This is the base of a turning camera head on an outdoor robot. Datum: the pan axis, on the floor's top face; z is up.

- Below: a bearing housing, 59.97 mm across, its top at z -5, with four M4 threads on a 48 mm circle at 45°. Its upper bearing, 37 mm outside, lies flush with that top and must be kept in. A 28.8 mm sleeve passes upwards.
- The fixed neck ends at z -14; a rain lip on it, 72 mm across, rises to z -9.
- Above: two side walls at y ±64, with M3 threads at x -45, 0 and 45, and 3 mm dowels at x ±25.
- A worm drive with M4 screws at (-55.6, ±14) and 5 mm dowels at (-54.6, ±21.5), 5 mm deep. It pushes 160 N along y.
- The cover's outer faces: x ±65, y ±68.

The head weighs 7 kg; allow 3 g sideways, 68 mm up. 100 a year.

Everything in the head is located from this plate, so it is milled from aluminium 6061-T6, 130 x 136 x 12 mm, and flush with the cover. The underside stays 2 mm above the neck.

The underside is stepped. A 76 mm recess, 4 mm deep, takes the neck's lip with 2 mm of air round it and 1 mm above. The lip overlaps the floor by 3 mm, so driven rain has to climb. Above it, a 60 mm seat, 3 mm deep, centres the bearing housing. The opening through the middle is only 33 mm: it clears the sleeve and still covers the edge of the 37 mm bearing.

The housing's joint lies 5 mm below the top face, so the shock gives 7 × 3 × 9.81 × 0.073 = 15 N·m, or about 310 N on one of the four M4 screws. Their heads are countersunk from above, those of the walls from below.

The worm drive's threads are blind, so they let no water in. Its dowel holes take the 160 N. The lower front and rear edges have a 10 mm radius.

CAD program (build123d, mm):

```python
"""Head floor. Here z = 0 lies 68 mm above the brief's datum: the top face is at z -68."""

import math
from build123d import *

PITCH = {2: 0.4, 2.5: 0.45, 3: 0.5, 4: 0.7, 5: 0.8, 6: 1, 8: 1.25, 12: 1.75}
CLEAR = {2: 2.4, 2.5: 2.9, 3: 3.4, 4: 4.5, 5: 5.5, 6: 6.6, 8: 9}


def ring(count, circle, first=0):
    """Points spaced evenly on a circle of that diameter."""
    turns = [math.radians(first + 360 * k / count) for k in range(count)]
    return [(circle / 2 * math.cos(a), circle / 2 * math.sin(a)) for a in turns]


def grid(xs, ys):
    return [(x, y) for x in xs for y in ys]


def both(size, middle=0):
    return middle - size, middle + size


HEAD_X = 65
HEAD_Y = 68
HEAD_Z = (-80, 55)
DECKING = -68
FLOOR_R = 10
CHEEK_T = 8
CHEEK_MID = HEAD_Y - CHEEK_T / 2
CHEEK_SCREWS_X, CHEEK_DOWELS_X = (-45, 0, 45), both(25)
LIP_ROOM = (76, -76)
PAN_SCREWS = ring(4, 48, 45)
PAN_HOUSING_D = 60
PAN_HOUSING_Z = (-104, -73)
CENTRES = 32.1
WORM_H = 18.5
CRADLE_SCREWS, CRADLE_DOWELS, DOWEL_SUNK = grid(both(14), (-23.5,)), grid(both(21.5), (-22.5,)), 5
PAN_WHEEL_Z = DECKING + WORM_H
DOWN = (Align.CENTER, Align.CENTER, Align.MAX)
CUT = Mode.SUBTRACT


def frame(origin, z, x):
    return Location(Plane(origin, x_dir=x, z_dir=z))


def on_z(z, points, way=1):
    """Places at points (x, y) of a level face that looks up (1) or down (-1)."""
    return [frame((x, y, z), (0, 0, way), (1, 0, 0)) for x, y in points]


def each(frames, places):
    return [a * b for a in frames for b in places]


def drill(places, d, depth):
    with Locations(*places):
        Cylinder(d / 2, depth, align=DOWN, mode=CUT)


def tap(places, m, depth, runout=None):
    """A blind thread, with its core hole two pitches deeper unless given."""
    drill(places, m, depth)
    drill(places, m - PITCH[m], depth + (runout or 2 * PITCH[m]))


def countersink(places, m, depth):
    """For an ISO 10642 head."""
    drill(places, CLEAR[m], depth)
    with Locations(*places):
        Cone(CLEAR[m] / 2, 1.12 * m, 1.12 * m - CLEAR[m] / 2, align=DOWN, mode=CUT)


def seat(places, d, depth, lead=0.5):
    """A bore with a lead-in chamfer."""
    drill(places, d, depth)
    with Locations(*places):
        Cone(d / 2, d / 2 + lead, lead, align=DOWN, mode=CUT)


def block(xs, ys, zs, mode=Mode.ADD):
    with Locations((min(xs), min(ys), min(zs))):
        Box(*(abs(b - a) for a, b in (xs, ys, zs)), align=Align.MIN, mode=mode)


PAN_DRIVE = frame((-CENTRES, 0, PAN_WHEEL_Z), (0, 0, 1), (0, -1, 0))
CHEEK_POINTS, DOWEL_POINTS = grid(CHEEK_SCREWS_X, both(CHEEK_MID)), grid(CHEEK_DOWELS_X, both(CHEEK_MID))

low, t = HEAD_Z[0], DECKING - HEAD_Z[0]
with BuildPart() as floor:
    block(both(HEAD_X), both(HEAD_Y), (low, DECKING))
    fillet(floor.edges().filter_by(Axis.Y).group_by(Axis.Z)[0], FLOOR_R)
    drill(on_z(low, [(0, 0)], -1), LIP_ROOM[0], LIP_ROOM[1] - low)
    seat(on_z(LIP_ROOM[1], [(0, 0)], -1), PAN_HOUSING_D, PAN_HOUSING_Z[1] - LIP_ROOM[1])
    drill(on_z(DECKING, [(0, 0)]), 33, t)
    countersink(on_z(DECKING, PAN_SCREWS), 4, t)
    countersink(on_z(low, CHEEK_POINTS, -1), 3, t)
    drill(on_z(DECKING, DOWEL_POINTS), 3, 7)
    tap(each([PAN_DRIVE], on_z(-WORM_H, CRADLE_SCREWS)), 4, 7.5)
    drill(each([PAN_DRIVE], on_z(-WORM_H, CRADLE_DOWELS)), 5, DOWEL_SUNK + 1)

result = floor.part
```
